At the front of a 12-tooth motor stator, each tooth needs a piece that carries its coil's end turns, 0.265 mm wire on a 200 V supply, and keeps them off the steel and at least 1.5 mm of air from the earthed housing. Measured from the motor's axis and the stack's end face, the tooth is 2.6 mm wide from 10.55 mm out to the yoke at 15 mm; over its last 1.5 mm it is only 0.96 mm wide, and the yoke stands back to 15.82 mm across a width of 5.8 mm. The coil builds 1.2 mm at its inner end and 2.15 mm at its outer end, the stator bore is 19 mm, the housing's 32.5 mm bore narrows to 30.8 mm at 4.7 mm from the stack, teeth follow every 30°, the winding reaches about 100 °C, and 600,000 pieces are needed a year. Slot paper, 0.15 mm thick, wraps each side of the coil and stands 2.3 mm out of the stack, inside the piece's outer flange.

Glass-filled, flame-retardant PBT stands the heat, and moulding suits the many small walls.

- **Location:** two skirts reach 1.4 mm into the 1.5 mm rebate with 0.02 mm of play. They are 0.8 mm thick and end flush with the 2.6 mm tooth, so the wire meets no step.
- **Saddle:** it is 0.8 mm thick, with edges rounded by 0.35 mm for the wire.
- **Inner flange:** 3 mm high, over a coil that stands 0.8 + 1.2 = 2 mm there.
- **Outer flange:** 3.6 mm high, over a coil of 2.95 mm. It is 7.8 mm wide in a pitch of 8.04 mm, so twelve make a nearly closed wall between coils and housing. Its 16 mm radius clears the bore by 0.25 mm. The slits between the flanges need the slot paper: the coil's corner lies 14.85 mm out and 3.6 mm to the side, at a radius of 15.28 mm, so bare it would have only 16.25 − 15.28, about 1 mm, of air to the bore. The paper shuts that way up to 2.3 mm; over its edge it is about 1 mm to the slit and 0.75 mm on to the bore, some 1.7 mm in all.

Ahead of the coil, 4.7 − 2.95 leaves about 1.7 mm of air. The mould parts at the seat on the stack, with half a degree of draft on the tall flange.

CAD program (build123d, mm):

```python
"""Front insulator."""

import math
from build123d import *

COIL_ROOM_R = 16.25
END_SHEETS = 3
SHEET_T = 0.5
TOOTH_W = 2.6
TOOTH_FOOT = 10.55
TOOTH_ROOT = 15
WALL = 0.8
SKIRT_L, SKIRT_PLAY = END_SHEETS * SHEET_T - 0.1, 0.02
REBATE, REBATE_W = WALL + SKIRT_PLAY, 5.8  # the end sheets leave room for the insulators' skirts
INSULATOR_H = 3
INNER_FLANGE_W = 4.9
FRONT_FLANGE_W, FRONT_FLANGE_H, FRONT_FLANGE_DRAFT = 7.8, 3.6, 0.5  # the twelve flanges make a wall between the end turns and the earthed housing


def lean(height, angle):
    return height * math.tan(math.radians(angle))


FRONT_FLANGE_R = COIL_ROOM_R - 0.25
outer = FRONT_FLANGE_R
width = FRONT_FLANGE_W
deck = FRONT_FLANGE_H
taper = FRONT_FLANGE_DRAFT

inner, neck, back = TOOTH_FOOT - WALL, TOOTH_W / 2 - REBATE + SKIRT_PLAY, TOOTH_ROOT + REBATE - SKIRT_PLAY
with BuildPart() as cap:
    with Locations((inner, 0, 0)):
        Box(TOOTH_ROOT + lean(deck, taper) - inner, TOOTH_W, WALL, align=(Align.MIN, Align.CENTER, Align.MIN))
        fillet(cap.edges().filter_by(Axis.X).group_by(Axis.Z)[-1], 0.35)
        Box(WALL, INNER_FLANGE_W, INSULATOR_H, align=(Align.MIN, Align.CENTER, Align.MIN))
    with BuildSketch():
        with Locations((TOOTH_ROOT, 0)):
            Rectangle(4, width, align=(Align.MIN, Align.CENTER))
        Circle(outer, mode=Mode.INTERSECT)
    extrude(amount=deck, taper=taper)
    with BuildSketch() as skirt:
        Polygon((inner, neck), (back, neck), (back, REBATE_W / 2 - SKIRT_PLAY), (TOOTH_ROOT, REBATE_W / 2 - SKIRT_PLAY), (TOOTH_ROOT, TOOTH_W / 2), (TOOTH_FOOT, TOOTH_W / 2),
                (TOOTH_FOOT, INNER_FLANGE_W / 2), (inner, INNER_FLANGE_W / 2), align=None)
        fillet(skirt.vertices().group_by(Axis.Y)[0].sort_by(Axis.X)[-1], WALL)
        mirror(about=Plane.XZ)
    extrude(amount=-SKIRT_L)

result = cap.part
```
